This is the body of a servo motor: it holds the stator, carries its heat out to still air and joins the two end shields, 99.5 mm apart. Measured from the front end, the steel stator stack lies from 28.5 to 74 mm; it is 132.24 ±0.055 mm across and passes on 39 N m at up to 100 °C. The front shield centres on 132 mm over 8 mm and the rear one on 130 mm over 6.5 mm. Each is held by four M10 screws at ±42.3 and ±61 mm from the axis, reaching in at most 20.5 mm. The motor's own fixing screws, with 16 mm heads, pass outside at ±58.3, ±58.3 mm. Resin cast round the winding must not work loose at the rear. In it, from 86.5 to 88.1 mm, lies a connection board 129 mm across, whose pads lie within 127.5 mm and must stay 3 mm from the housing. The front shield is 142 mm square, and 1,500 housings are needed a year.

The section is the same all along, so it is extruded in 6063-T6, sawn and bored. The front register and the stator share one 132 mm bore. Behind the stack it steps to 130 mm, which gives a stop.

The stack is 0.24 mm oversize, and at most 0.295 mm. If the wall stretches evenly, that stresses it to 0.295/132 x 70,000 = 156 MPa. At 180 °C the bore opens by about 0.49 mm, enough to drop over the largest stack. With the bore made to H7, so at most 0.04 mm over 132, at least 0.025 mm of grip is left at 100 °C, good for about 150 N m.

Round the stator the walls are 5 mm at the flats. The corners are recessed to 49 mm from the middle, which clears the fixing screws' heads by 1.3 mm. Four 9 mm voids run through the thick places beside them. The M10 threads are 23 mm deep, with 1.7 mm of wall to the recess, so tightening must stay low. A shallow relief of 133.5 mm in the rear bore keeps (133.5 - 127.5)/2 = 3 mm from the board's pads and keys the resin.

The part in FreeCAD (millimetres):

```python
"""Housing. Its front end is at z = 0, and its rear lies toward -z.

STACK_AT, STACK_END_AT, RELIEF_FROM and RELIEF_TO count from the front shield's flange face, FLANGE_T ahead of that end.
"""

import math
import FreeCAD as App
import Part
from FreeCAD import Vector

FRAME = 142
FLANGE_T = 11.5
EDGE = 0.5  # chamfer on machined edges
LEAD_IN = 1  # chamfer where a seal or a bearing enters
PITCH = {3: 0.5, 4: 0.7, 8: 1.25, 10: 1.5, 30: 1.5}
HOUSING_L = 99.5
RECESS = 49  # from the middle to the walls of the corner recesses
RECESS_R = 6
CORNER_R = 1
SEAM = 0.4  # chamfer round both ends, against the shields
TIE_X, TIE_Y = 42.3, 61
TIE_THREAD = 10  # tightened to 18 N m only, as 1.7 of wall stands beside the thread
TIE_DEPTH = 23
VOID_X, VOID_Y, VOID_D = 63, 41, 9
REAR_BORE = 130
RELIEF_BORE, RELIEF_FROM, RELIEF_TO = 133.5, -95, -103.5  # keeps 3 from the board's pads, and keys the resin
STACK = 45.5
STACK_AT = -40  # its front face
STACK_END_AT = STACK_AT - STACK
STATOR_D = 132
UNDERCUT_W, UNDERCUT = 1.5, 0.3  # beside each shoulder that a ring or a stack seats on


def polar(radius, degrees):
    return (radius * math.cos(math.radians(degrees)), radius * math.sin(math.radians(degrees)))


def turned(point, degrees):
    """A corner (x, y), turned about the origin."""
    c, s = polar(1, degrees)
    return (point[0] * c - point[1] * s, point[0] * s + point[1] * c)


def outline(points):
    """A flat face through corner points."""
    return Part.Face(Part.makePolygon([*points, points[0]]))


def section(corners):
    """Half the section of a round piece, from corners (radius, z)."""
    return outline([Vector(r, 0, z) for r, z in corners])


def upright_edges(shape, x, y):
    """The edges along z at (x, y), in all four quadrants."""
    return [e for e in shape.Edges
            if abs(abs(e.CenterOfMass.x) - x) < 0.01 and abs(abs(e.CenterOfMass.y) - y) < 0.01]


TIES = [(sx * TIE_X, sy * TIE_Y) for sx, sy in ((1, 1), (-1, 1), (-1, -1), (1, -1))]
VOIDS = [(sx * VOID_X, sy * VOID_Y) for sx, sy in ((1, 1), (-1, 1), (-1, -1), (1, -1))]
CROSS = [turned(c, 90 * k) for k in range(4) for c in ((FRAME / 2, RECESS), (RECESS, RECESS), (RECESS, FRAME / 2))]
STATOR_STOP = STACK_END_AT + FLANGE_T  # the shoulder behind the stack
HOUSING_BORE = [(STATOR_D / 2 + EDGE, 0), (STATOR_D / 2, -LEAD_IN * 1.5), (STATOR_D / 2, STATOR_STOP), (REAR_BORE / 2, STATOR_STOP),
                (REAR_BORE / 2, -HOUSING_L + LEAD_IN * 1.5), (REAR_BORE / 2 + EDGE, -HOUSING_L)]

housing = outline([Vector(x, y, 0) for x, y in CROSS]).extrude(Vector(0, 0, -HOUSING_L))
housing = housing.makeFillet(RECESS_R, upright_edges(housing, RECESS, RECESS))
housing = housing.makeFillet(CORNER_R, upright_edges(housing, FRAME / 2, RECESS) + upright_edges(housing, RECESS, FRAME / 2))
end_edges = [e for e in housing.Edges if e.CenterOfMass.z > -0.01 or e.CenterOfMass.z < -HOUSING_L + 0.01]
housing = housing.makeChamfer(SEAM, end_edges)

bore = section([(0, 0), *HOUSING_BORE, (0, -HOUSING_L)]).revolve(Vector(0, 0, 0), Vector(0, 0, 1), 360)
housing = housing.cut(bore)
housing = housing.cut(Part.makeCylinder(STATOR_D / 2 + UNDERCUT, UNDERCUT_W, Vector(0, 0, STATOR_STOP)))
housing = housing.cut(Part.makeCylinder(RELIEF_BORE / 2, RELIEF_FROM - RELIEF_TO, Vector(0, 0, RELIEF_TO + FLANGE_T)))

for x, y in VOIDS:
    housing = housing.cut(Part.makeCylinder(VOID_D / 2, HOUSING_L + 2, Vector(x, y, -HOUSING_L - 1)))
for x, y in TIES:
    housing = housing.cut(Part.makeCylinder((TIE_THREAD - PITCH[TIE_THREAD]) / 2, HOUSING_L + 2, Vector(x, y, -HOUSING_L - 1)))
    for z in (0, -HOUSING_L):
        housing = housing.cut(Part.makeCylinder(TIE_THREAD / 2, 2 * TIE_DEPTH, Vector(x, y, z - TIE_DEPTH)))

result = housing.removeSplitter()
Part.show(result)
```
